- Function: one of 21 equal segments that pass current from carbon brushes to the armature coils of a DC motor.
- Datum: front face of the commutator and the shaft's line. The commutator is 18.5 mm long.
- Brushes run on a 30 mm track. They are 9 mm long along the shaft, with their middle 11 mm behind the datum.
- Two coil ends of 0.8 mm wire arrive from the front, about 16.5 mm from the shaft's line, and are soldered on.
- Phenolic resin is pressed between the segments and a steel ring 15 mm across. It needs at least 0.5 mm between segments, and must hold each one at 3,000 rpm.
- Current: 3 A in each brush, 9 A at peak.
- Yearly need: 25,200.

Copper carries the current and takes solder. Bars are sawn from tapered strip, because the taper keeps the gap to the next bar at 0.6 mm all the way down to the foot.

At the front a riser stands up to 17.5 mm radius over 3 mm of length. Its slot is 1.6 mm wide and 1.3 mm deep, so two 0.8 mm wires lie side by side. Behind it the bar is turned down to the 30 mm track. The brush covers 6.5 to 15.5 mm from the front and stays clear of the riser.

Below the track a foot narrows to 1.2 mm and widens again to 1.7 mm at its inner end. The resin locks round this dovetail. The bar weighs about 2.1 g, so at 3,000 rpm it pulls with only 3 N. Its foot ends 3.1 mm from the steel ring.

The part in CadQuery (millimetres):

```python
"""Commutator bar."""

import math
import cadquery as cq

SLOTS = 21
WIRE_D = 0.8
COMMUTATOR_D = 30
COMMUTATOR_L = 18.5
RISER_D, RISER_L, RISER_SLOT_W, RISER_SLOT_DEPTH = 35, 3, 2 * WIRE_D, 1.3
BAR_GAP = 0.6
BAR_FOOT_R = 12.5
ANCHOR_R = 10.6
ANCHOR_NECK = 1.2
ANCHOR_ANGLE = 82


def polar(r, angle):
    return r * math.cos(math.radians(angle)), r * math.sin(math.radians(angle))


def bar_side(r):
    """Where the flank of a commutator bar crosses the radius r."""
    return polar(r, 180 / SLOTS - math.degrees(math.asin(BAR_GAP / 2 / r)))


ANCHOR_W = ANCHOR_NECK + 2 * (BAR_FOOT_R - ANCHOR_R) / math.tan(math.radians(ANCHOR_ANGLE))
BAR_HALF = [bar_side(RISER_D / 2), (BAR_FOOT_R, bar_side(BAR_FOOT_R)[1]), (BAR_FOOT_R, ANCHOR_NECK / 2), (ANCHOR_R, ANCHOR_W / 2)]
BAR_FLANKS = BAR_HALF + [(x, -y) for x, y in reversed(BAR_HALF)]

bar = (
    cq.Workplane("XY")
    .polyline(BAR_FLANKS)
    .threePointArc((RISER_D / 2, 0), BAR_FLANKS[0])
    .close()
    .extrude(COMMUTATOR_L)
)

brush_track = (
    cq.Workplane("XY", origin=(0, 0, RISER_L))
    .circle((RISER_D + 1) / 2)
    .circle(COMMUTATOR_D / 2)
    .extrude(COMMUTATOR_L - RISER_L)
)

riser_slot = (
    cq.Workplane("XY")
    .box(2 * RISER_SLOT_DEPTH, RISER_SLOT_W, RISER_L, centered=(False, True, False))
    .translate((RISER_D / 2 - RISER_SLOT_DEPTH, 0, 0))
)

result = bar.cut(brush_track).cut(riser_slot)
```
